An autopilot with an inertial sensor sits on the steel deck of a driving robot. At full speed, gear hum reaches the deck at about 140 and 850 Hz and would disturb the sensor. The autopilot needs a seat that keeps the hum out but does not let it sway as the robot turns.
- Autopilot: 82 × 50 × 20 mm, 75 g, with a flat underside and no screw holes.
- Deck: flat, painted steel.
- It must stay in place when the deck is tipped up by 118 degrees for service.
- Dry, inside a dome, down to -15 °C.
- One per robot, 20 a year.

With no screw holes to use, the seat has to hold by glue. Foam, 76 × 44 × 6 mm, is glued to deck and autopilot. A deep notch in each long side leaves a strip 8 mm wide along each short side, and a web of 3 mm that keeps the two in one piece. Tipped up, 75 g pulls with only 0.7 N on about 870 mm².

Stiffness is a compromise. Without the notches the glue would have more than 3,300 mm², but with an assumed modulus of 0.1 MPa the pad would have about 56 N/mm, and 75 g on it would resonate near 140 Hz. The lower hum would fall on the resonance and be amplified instead of kept out; the foam's own damping would only limit by how much. The notched pad has about 14.5 N/mm and resonates near 70 Hz. About a third of the 140 Hz hum then gets through, and far less of the 850 Hz hum. 70 Hz is still well above the slow motions of driving, which the sensor must feel. Sideways the foam has only about a third of this stiffness, yet a turn that pulls with half the autopilot's weight shifts it by only about 0.1 mm. The foam's damping and its real stiffness in the cold have to be tested: above 29 N/mm in all, the notched pad would amplify the 140 Hz hum too.

The pad stays 3 mm inside the autopilot's edges, so no foam or glue shows, and its outer corners are rounded by 4 mm, those of the notches by 2 mm. It is laser-cut from sheet.

CAD program (CadQuery, mm):

```python
"""Damping pad."""

import cadquery as cq

AUTOPILOT = (82, 50, 20)
STRIP_W, WEB_W = 8, 3  # the two end strips carry the autopilot, softly enough to keep out the 140 Hz hum; the web keeps them in one piece

length, width = AUTOPILOT[0] - 6, AUTOPILOT[1] - 6
t = 6

result = (
    cq.Workplane("XY")
    .box(length, width, t, centered=(True, True, False))
    .edges("|Z")
    .fillet(4)
)

for side in (-1, 1):  # a notch in each long side
    notch = (
        cq.Workplane("XY")
        .center(0, side * (WEB_W / 2 + AUTOPILOT[1]) / 2)
        .rect(length - 2 * STRIP_W, AUTOPILOT[1] - WEB_W / 2)
        .extrude(t)
        .edges("|Z")
        .fillet(2)
    )
    result = result.cut(notch)
```
